Keeps grease in, and peat dust out, at the turning tool flange of a robot wrist. Datum: front face of the roll reducer's fixed flange, z outward.

- Reducer flange: Ø66, with six Ø3.4 holes on a 59 circle. M3 × 20 screws pass through it into the wrist body, whose front lies at z = −2.
- Tool flange: Ø40, turning, from z = 1 to 13.
- A bought lip seal, 40 × 50 × 5, must run true on the tool flange.
- Tools slip over the flange's rim down to z = 8, and are up to 72 mm across.
- When the wrist folds back, everything here passes between cheeks 80 mm apart.
- Regreasing raises the pressure behind the seal to 0.3 bar.
- 600 pieces a year.

Tools come down to z = 8, so the cap may be 7 mm thick and leaves 1 mm. Those 7 mm must hold a 5 mm seal and sunk screw heads.

Grease pushes outward with 0.03 MPa × π/4 × (50² − 40²) = 21 N. I therefore put the seal in from behind, against a lip 1 mm thick with a 43 mm opening. Pressure then seats the seal instead of driving it out.

A short skirt fits over the reducer's Ø66 flange and centres the cap. It is 1.5 mm deep and ends 0.5 mm before the wrist body, so the screws clamp the reducer and nothing else. The cap is bedded on the flange's face with liquid gasket, also round the screw holes, or grease would creep out through that joint. The outside is 72 mm, in line with the tools and clear of the cheeks.

Turning 6061 from bar lets the pilot and the seal's bore be cut in one chucking, which keeps the seal true. The counterbores are 3.3 mm deep, so the 3 mm heads lie below the face. Anodising covers the outside.

The model, in CadQuery:

```python
"""Seal cap."""

import cadquery as cq

FLANGE_L = 85
LEAD_IN = 0.5
CLEAR = {3: 3.4, 4: 4.5, 5: 5.5, 6: 6.6, 8: 9}
MINI_FLANGE = 66
MINI_PCD = 59
MINI_BODY = 50
WRIST_FRONT = 70
CAP_D, CAP_LIP, CAP_SKIRT, CAP_GAP = 72, 1, 1.5, 0.5
FLANGE_D = 40
FLANGE_RIM = 6


def turned(profile):
    """A body of revolution about z through (diameter, z) points."""
    return (
        cq.Workplane("XZ")
        .polyline([(d / 2, z) for d, z in profile])
        .close()
        .revolve(360, (0, 0), (0, 1))
    )


J6_FACE = WRIST_FRONT + CAP_GAP + CAP_SKIRT  # the J6 unit stands proud of the body, so the cap's screws clamp the unit and nothing else
CAP_T, CAP_SINK = FLANGE_L - FLANGE_RIM - J6_FACE, 3.3
CAP_OUTSIDE = [(CAP_D, -CAP_SKIRT), (CAP_D, CAP_T - LEAD_IN), (CAP_D - 1, CAP_T)]
CAP_PILOT = [(MINI_FLANGE + 0.6, -CAP_SKIRT), (MINI_FLANGE, 0.3 - CAP_SKIRT), (MINI_FLANGE, 0)]  # centres the seal on the unit's flange
CAP_INSIDE = [(MINI_BODY + 0.6, 0), (MINI_BODY, LEAD_IN), (MINI_BODY, CAP_T - CAP_LIP), (FLANGE_D + 3, CAP_T - CAP_LIP), (FLANGE_D + 3, CAP_T)]

cap = (
    turned(CAP_OUTSIDE + (CAP_PILOT + CAP_INSIDE)[::-1])
    .copyWorkplane(cq.Workplane("XY", origin=(0, 0, CAP_T)))
    .polarArray(MINI_PCD / 2, 30, 360, 6)
    .cboreHole(CLEAR[3], 6, CAP_SINK)
)

result = cap
```
